A glossy black band marks the front of a reception cabinet's white ABS base and should be seen from straight ahead and from both front quarters. It is fixed to the drum's conical top, whose skin falls from 184 mm above the floor at radius 167 mm to 167 mm at radius 212 mm; the inner edge is blended over about 7 mm, and the outer rim is rounded at 8 mm radius. Visitors may rest a foot on it with 200 N, indoors, and 300 are needed a year.

Because people will step on it, the band should lie fully on the cone and not bridge the roundings. It runs from radius 175 to 208 mm, where the rim's rounding has only just begun. A span of 93 degrees reaches 46.5 degrees to each side, so both front quarters see it.

Black acrylic gives the gloss without paint. At 1.2 mm it stands little above the skin, and a 0.1 mm bond line supports it all over. Flat sheet could be sprung into place, but it would then pull at the glue at both ends for life. So it is vacuum formed to the cone first and routed to its outline.

The model, in CadQuery:

```python
"""Arc insert."""

import math
import cadquery as cq

BOND = 0.1  # bond line of parts that bed on each other
BASE_R, BASE_Z0, BASE_RIM_Z, BASE_Z1, BASE_FLAT_R = 216, 97, 167, 184, 167
BASE_DRAFT = 3
BASE_RIM_R = BASE_R - (BASE_RIM_Z - BASE_Z0) * math.tan(math.radians(BASE_DRAFT))
BASE_SLOPE = (BASE_Z1 - BASE_RIM_Z) / (BASE_RIM_R - BASE_FLAT_R)
ARC_R0, ARC_R1, ARC_SPAN, ARC_T = 175, 208, 93, 1.2  # black insert on the front of the drum


def cone_z(r):
    return BASE_Z1 - (r - BASE_FLAT_R) * BASE_SLOPE


rise = ARC_T * math.hypot(1, BASE_SLOPE)
z0, z1 = cone_z(ARC_R0) + BOND, cone_z(ARC_R1) + BOND
arc = (
    cq.Workplane("XZ")
    .polyline([(ARC_R0, z0), (ARC_R1, z1), (ARC_R1, z1 + rise), (ARC_R0, z0 + rise)])
    .close()
    .revolve(ARC_SPAN, (0, 0, 0), (0, 1, 0))
    .rotate((0, 0, 0), (0, 0, 1), 180 - ARC_SPAN / 2)
)

result = arc
```
